The outer arm of a palletizing robot needs designing. Origin: elbow pivot, on the arm's middle plane; x runs to the wrist, z up.

- Elbow, x = 0: two tapered bearings 50 × 80 × 20 with seals 60 × 80 × 8, between fork faces at ±79 mm. Their taper squeezes the arm with up to 18 kN.
- Wrist, x = 1,025: bearings 40 × 68 × 19, seals 50 × 68 × 8 outside and 40 × 52 × 5 inside, between ears at ±77 mm; up to 7 kN.
- Tail, x = −380: a 50 mm pin through cheeks from ±28 to ±62 mm. A rod's eye, 53 mm in radius, works between them; the rod leaves below, 25° to 155° from the arm.
- The inner arm, which carries the elbow's fork, lies parallel to that rod and so folds to 25° below this arm, at one end of its swing toward the wrist, at the other toward the tail. Toward the wrist its front comes close: its fork closes there about 255 mm from the elbow pivot, where its front lies 76 mm from its centre line. Toward the tail its back does: the fork closes there at about 226 mm, where the back lies 61 mm from that line.
- A 17 mm cable bundle enters at the elbow, stays hidden along the arm and leaves at the wrist. Four M6 screws from the right hold its brackets: x = 290, z = 37 and 67; x = 820, z = −5 and 25.

The drive turns the arm about the elbow with up to 9,000 N m. Quantity: 1,000 a year.

Every kilogram here loads the shoulder, yet the arm must take bending both ways and hide a cable. A hollow box does both, and a cored sand casting in ductile iron makes it in one piece with its bearing hubs.

The box is 140 mm wide with 9 mm walls, deepest near the elbow. At x = 300 it is about 155 mm deep and carries 9,000 × 725 / 1,025 = 6,400 N m, or roughly 30 MPa. Ahead of the elbow and behind it the underside is hollowed, so that it clears the folded inner arm by over 10 mm at either end of the swing.

The cable passes through windows 66 mm wide between the bearing pairs. The bearings squeeze these openings, so they end in 30 mm radii and the walls thicken toward them.

Hub faces at ±74 and ±72 mm clear fork and ears by 5 mm. Bearing and seal share each seat, bored from outside. The tail is a solid fork with a slot that opens downward for the rod. A 50 mm hole underneath holds the long core during casting.

The model, in build123d:

```python
"""Upper arm."""

import math
from functools import cache
from typing import NamedTuple
from build123d import *

FORE, AFT, LEFT, RIGHT, UP, DOWN = (Vector(v) for v in ((1, 0, 0), (-1, 0, 0), (0, 1, 0), (0, -1, 0), (0, 0, 1), (0, 0, -1)))
SIDES = (1, -1)  # left, right
PITCH = {3: 0.5, 4: 0.7, 5: 0.8, 6: 1, 8: 1.25, 10: 1.5, 12: 1.75, 16: 2, 20: 2.5, 24: 3}
CLEARANCE = {3: 3.4, 4: 4.5, 5: 5.5, 6: 6.6, 8: 9, 10: 11, 12: 13.5, 16: 17.5, 24: 26}
STOCK = 3  # left on castings for machining
DRAFT = 2
LEAD_IN = 0.8
TIGHT = 0.05  # interference of a press fit


class Holes(NamedTuple):
    """Like holes: their mouths, the way out of the metal, diameter and depth."""
    at: list
    out: Vector
    d: float
    depth: float
    tapped: bool = False
    through: bool = False

    def below(self, d, depth, tapped=False, through=False):
        """The holes that go on from the floors of these."""
        return Holes([Vector(p) - self.out * self.depth for p in self.at], self.out, d, depth, tapped, through)

    def from_behind(self):
        """The same through holes, seen from their other mouths."""
        return self._replace(at=[Vector(p) - self.out * self.depth for p in self.at], out=-self.out)

    def places(self, lift=0):
        return [facing(Vector(p) + self.out * lift, self.out).location for p in self.at]


class Ring(NamedTuple):
    """A bearing, seal, nut or spacer."""
    bore: float
    d: float
    width: float


def facing(at, out):
    return Plane(at, x_dir=LEFT if abs(out.X) > 0.9 else FORE, z_dir=out)


def on_y(centre, y):
    return centre[0], y, centre[1]


def both_sides(centre, half, d=0, depth=0, through=False):
    return {s: Holes([on_y(centre, s * half)], LEFT * s, d, depth, through=through) for s in SIDES}


UPPER_ARM = 1025
CRANK = 380
HUB = (0, 0)
TAIL = (-CRANK, 0)
NOSE = (UPPER_ARM, 0)
ELBOW_BEARING = Ring(50, 80, 20)
ELBOW_SEAL = Ring(60, 80, 8)
WRIST_BEARING = Ring(40, 68, 19)
WRIST_SEAL = Ring(50, 68, 8)
WRIST_INNER_SEAL = Ring(WRIST_BEARING.bore, 52, 5)
CLINCH_SHANK = Ring(6, 8.7, 0.9)
SHEET = 3
ARM_WALL = 14
CLEVIS_IN = 28
CLEVIS_OUT = 62
PIN_D = 50
CLEVIS_FACES = both_sides(TAIL, CLEVIS_OUT, PIN_D, CLEVIS_OUT - CLEVIS_IN, True)
UPPER_HALF, UPPER_WALL, UPPER_HUB_Y, NOSE_Y, WAY_HALF = 70, 9, 74, 72, 33
UPPER_SIDE = [(*TAIL, 47), (-190, -222, -200), (*HUB, 80), (215, -272, -250), (*NOSE, 57), (70, -250, 400)]
UPPER_PLAN = [(1150, UPPER_HALF, 5), (-110, UPPER_HALF, 300), (-310, 59, 300), (-480, 59, 5)]
UPPER_WINDOW_END = 30
ELBOW_WINDOW = [(-130, 60, 35), (-150, -150, 35), (190, -150, 35), (165, 60, 35)]
NOSE_WINDOW = [(930, -110, 35), (1130, -110, 35), (1130, 130, 35), (855, 130, 35)]
UPPER_ROOM_PLAN = [(960, 20, 8), (850, 80, 20), (-280, 80, 20), (-310, 30, 10)]
UPPER_ROOM_SIDE = [(-340, -50, 5), (-160, 0, 100), (0, -42, 100), (185, 0, 100), (600, -90, 100), (900, -25, 100), (1000, -25, 5),
                   (1000, 54, 5), (860, 54, 100), (300, 220, 5), (-340, 220, 5)]
ELBOW_SEATS = both_sides(HUB, UPPER_HUB_Y, ELBOW_BEARING.d - TIGHT, ELBOW_BEARING.width + ELBOW_SEAL.width + 1)
NOSE_SEATS = both_sides(NOSE, NOSE_Y, WRIST_BEARING.d - TIGHT, WRIST_BEARING.width + WRIST_SEAL.width + 1)
ELBOW_RELIEFS = {s: ELBOW_SEATS[s].below(72, 3) for s in SIDES}
NOSE_RELIEFS = {s: NOSE_SEATS[s].below(61, 2) for s in SIDES}
NOSE_SEAL_SEATS = {s: NOSE_RELIEFS[s].below(WRIST_INNER_SEAL.d, WRIST_INNER_SEAL.width) for s in SIDES}
NOSE_HOLES = {s: NOSE_SEAL_SEATS[s].below(42, abs(NOSE_SEAL_SEATS[s].at[0].Y) - WRIST_INNER_SEAL.width - WAY_HALF, through=True) for s in SIDES}
BRACKET_NUTS = Holes([(0, y, 0) for y in (-15, 15)], DOWN, CLINCH_SHANK.d, SHEET, through=True)
BRACKET_LAND = 7  # of wall left under a screw's head
LOWER_BRACKETS = [(300, 136, -20), (596, 119, -24)]  # on the arm's outer face
UPPER_BRACKETS = [(290, -UPPER_HALF, 52), (820, -UPPER_HALF, 10)]
LOWER_BRACKET_SPOTS = Holes([(x, y, z + p[1]) for x, y, z in LOWER_BRACKETS for p in BRACKET_NUTS.at], LEFT, 16, ARM_WALL - BRACKET_LAND)
BRACKET_PAD = 3
UPPER_BRACKET_SPOTS = Holes([(x, y - BRACKET_PAD, z + p[1]) for x, y, z in UPPER_BRACKETS for p in BRACKET_NUTS.at], RIGHT, 16, BRACKET_PAD + UPPER_WALL - BRACKET_LAND)
LOWER_CLAMPS, UPPER_CLAMPS = (Holes(h.at, h.out, CLEARANCE[6], width, through=True) for h, width in ((LOWER_BRACKET_SPOTS, 238), (UPPER_BRACKET_SPOTS, 2 * UPPER_HALF + BRACKET_PAD)))
ROD_EYE_R = 53


def across(y=0):
    """The side view's plane at y; its normal points to the right."""
    return Plane.XZ.offset(-y)


def belt(circles, plane=Plane.XY, inset=0):
    """The face inside a line laid anticlockwise round circles (u, v, radius)."""
    wheels = [(Vector(u, v), r - inset) for u, v, r in circles]
    lines = []
    for (a, ra), (b, rb) in zip(wheels, wheels[1:] + wheels[:1]):
        normal = (b - a).normalized().rotate(Axis.Z, -math.degrees(math.acos((ra - rb) / (b - a).length)))
        lines.append((a + normal * ra, b + normal * rb))
    with BuildSketch(plane) as sketch:
        with BuildLine():
            for (start, end), (following, _) in zip(lines, lines[1:] + lines[:1]):
                Line(start, end)
                TangentArc(end, following, tangent=end - start)
        make_face()
    face = sketch.sketch.face()
    return face if face.normal_at().dot(plane.z_dir) > 0 else -face


def corners(points):
    """The circles that round an anticlockwise polygon's corners (u, v, radius)."""
    circles = []
    for before, (u, v, r), after in zip(points[-1:] + points[:-1], points, points[1:] + points[:1]):
        back, on = ((Vector(p[:2]) - Vector(u, v)).normalized() for p in (before, after))
        centre = Vector(u, v) + (back + on).normalized() * (r / math.sin(math.radians(back.get_angle(on)) / 2))
        circles.append((centre.X, centre.Y, math.copysign(r, on.cross(back).Z)))
    return circles


def whole(half):
    return half + [(u, -v, r) for u, v, r in reversed(half)]


def slab(circles, plane, ahead, behind=0, edge=0, draft=DRAFT, inset=0):
    """A cast body, drawn from its parting plane to one side or both, with rounded rims."""
    face = belt(circles, plane, inset)
    with BuildPart() as body:
        for outline, length in ((face, ahead), (-face, behind)):
            if length:
                extrude(outline, length, taper=draft)
                if edge:
                    fillet(body.faces().sort_by(Axis(plane.origin, outline.normal_at()))[-1].edges(), edge)
    return body.part


def sculpted(side, plan, edge, draft=DRAFT, wall=0, widest=0, reach=145):
    """A link with a side outline and a plan outline, its edges rounded; with a wall, the room inside."""
    outer = [(u, v, r if abs(r) > 5 else r + wall) for u, v, r in plan]
    with BuildPart() as body:
        add(slab(side, across(widest), reach, reach - widest, draft=draft, inset=wall))
        limit = extrude(belt(corners(outer), inset=wall), 300, both=True, mode=Mode.PRIVATE)
        add(limit, mode=Mode.INTERSECT)
        fillet(list(creases(body.part)), edge)
    return body.part


def creases(part):
    """The edges at which two faces meet at more than a draft's angle, with the faces' normals."""
    faces = {}
    for face in part.faces():
        for edge in face.edges():
            faces.setdefault(edge, []).append(face)
    normals = {e: [face.normal_at(e @ 0.5) for face in pair] for e, pair in faces.items() if len(pair) == 2}
    return {e: (a, b) for e, (a, b) in normals.items() if a.dot(b) < 0.95}


def inside_corners(part):
    return [e for e, (a, b) in creases(part).items() if part.solid().is_inside(e @ 0.5 + (a - b).normalized() * 0.2)]


def boss(at, out, d, height, mode=Mode.ADD, draft=4):
    """A cast cone whose small end, d across, lies at a point and faces out."""
    with Locations(facing(at, out).location):
        Cone(d / 2 + height * math.tan(math.radians(draft)), d / 2, height, align=(Align.CENTER, Align.CENTER, Align.MAX), mode=mode)


def pads(holes, d, height=8):
    """Cast pads round holes, with stock on their faces."""
    for p in holes.at:
        boss(Vector(p) + holes.out * STOCK, holes.out, d, height + STOCK)


def dimples(holes, depth=None):
    """The cast beginnings of bores, with stock on wall and floor."""
    height = depth or holes.depth
    for p in holes.at:
        boss(Vector(p) + holes.out * (STOCK - height), -holes.out, holes.d - 2 * STOCK - height * 0.14, height + 1, Mode.SUBTRACT)


def rod(at, out, d, length, mode=Mode.ADD):
    with Locations(facing(at, out).location):
        Cylinder(d / 2, length, align=(Align.CENTER, Align.CENTER, Align.MIN), mode=mode)


def face_off(holes, d):
    for p in holes.at:
        rod(p, holes.out, d, STOCK + 1, Mode.SUBTRACT)


def drill(*groups):
    """Plain and tapped holes; a blind thread's core hole runs three pitches on."""
    for holes in groups:
        with Locations(*holes.places()):
            Cylinder(holes.d / 2, holes.depth, align=(Align.CENTER, Align.CENTER, Align.MAX), mode=Mode.SUBTRACT)
            if holes.tapped and not holes.through:
                pitch = PITCH[holes.d]
                Cylinder(round(holes.d - pitch, 1) / 2, holes.depth + 3 * pitch, align=(Align.CENTER, Align.CENTER, Align.MAX), mode=Mode.SUBTRACT)


def bore(*groups):
    """Seats, each with its lead-in."""
    drill(*groups)
    for holes in groups:
        with Locations(*holes.places()):
            Cone(holes.d / 2, holes.d / 2 + LEAD_IN, LEAD_IN, align=(Align.CENTER, Align.CENTER, Align.MAX), mode=Mode.SUBTRACT)


def clevis_slot(way, half=CLEVIS_IN, wall=0):
    """Room for the parallel rod's eye, and for its shank, which folds to one side."""
    circles = [(*TAIL, ROD_EYE_R + 7), (-220, 72, 48), (-440, 80, 50), (-450, -40, 40)]
    return slab([(u, way * v, r) for u, v, r in circles][::way], across(), half, half, edge=4, inset=-wall)


@cache
def upper_arm_skin():
    with BuildPart() as skin:
        add(sculpted(UPPER_SIDE, whole(UPPER_PLAN), 13, draft=2.5, reach=80))
        for s in SIDES:
            pads(ELBOW_SEATS[s], 108)
            pads(NOSE_SEATS[s], 84)
            pads(CLEVIS_FACES[s], 68, 10)
        for x, y, z in UPPER_BRACKETS:
            add(slab([(x, z + p[1], 13) for p in BRACKET_NUTS.at], across(y + 1), BRACKET_PAD + 1, draft=10))
        fillet(inside_corners(skin.part), 2.5)
        for s in SIDES:
            dimples(ELBOW_SEATS[s])
            dimples(NOSE_SEATS[s])
    return skin.part


@cache
def upper_arm_core():
    with BuildPart() as core:
        add(sculpted(UPPER_SIDE, whole(UPPER_PLAN), 5, draft=2.5, wall=UPPER_WALL, reach=80))
        extrude(belt(corners(whole(UPPER_ROOM_PLAN))), 200, both=True, mode=Mode.INTERSECT)
        extrude(belt(corners(UPPER_ROOM_SIDE), across()), 200, both=True, mode=Mode.INTERSECT)
        add(clevis_slot(-1, 80, 12), mode=Mode.SUBTRACT)
        for s in SIDES:
            boss(on_y(HUB, s * WAY_HALF), RIGHT * s, 104, 40, Mode.SUBTRACT, draft=10)
        for window in (ELBOW_WINDOW, NOSE_WINDOW):
            add(slab(corners(window), across(), WAY_HALF, WAY_HALF, edge=UPPER_WINDOW_END))
        rod((540, 0, 0), DOWN, 50, 85)  # holds the long core
    return core.part


with BuildPart() as arm:
    add(upper_arm_skin())
    add(upper_arm_core(), mode=Mode.SUBTRACT)
    add(clevis_slot(-1), mode=Mode.SUBTRACT)
    for s in SIDES:
        face_off(ELBOW_SEATS[s], 116)
        face_off(NOSE_SEATS[s], 92)
        face_off(CLEVIS_FACES[s], 72)
        bore(ELBOW_SEATS[s], NOSE_SEATS[s])
        drill(ELBOW_RELIEFS[s], NOSE_RELIEFS[s], NOSE_SEAL_SEATS[s], NOSE_HOLES[s])
    bore(*CLEVIS_FACES.values())
    drill(UPPER_BRACKET_SPOTS, UPPER_CLAMPS)

result = arm.part
```
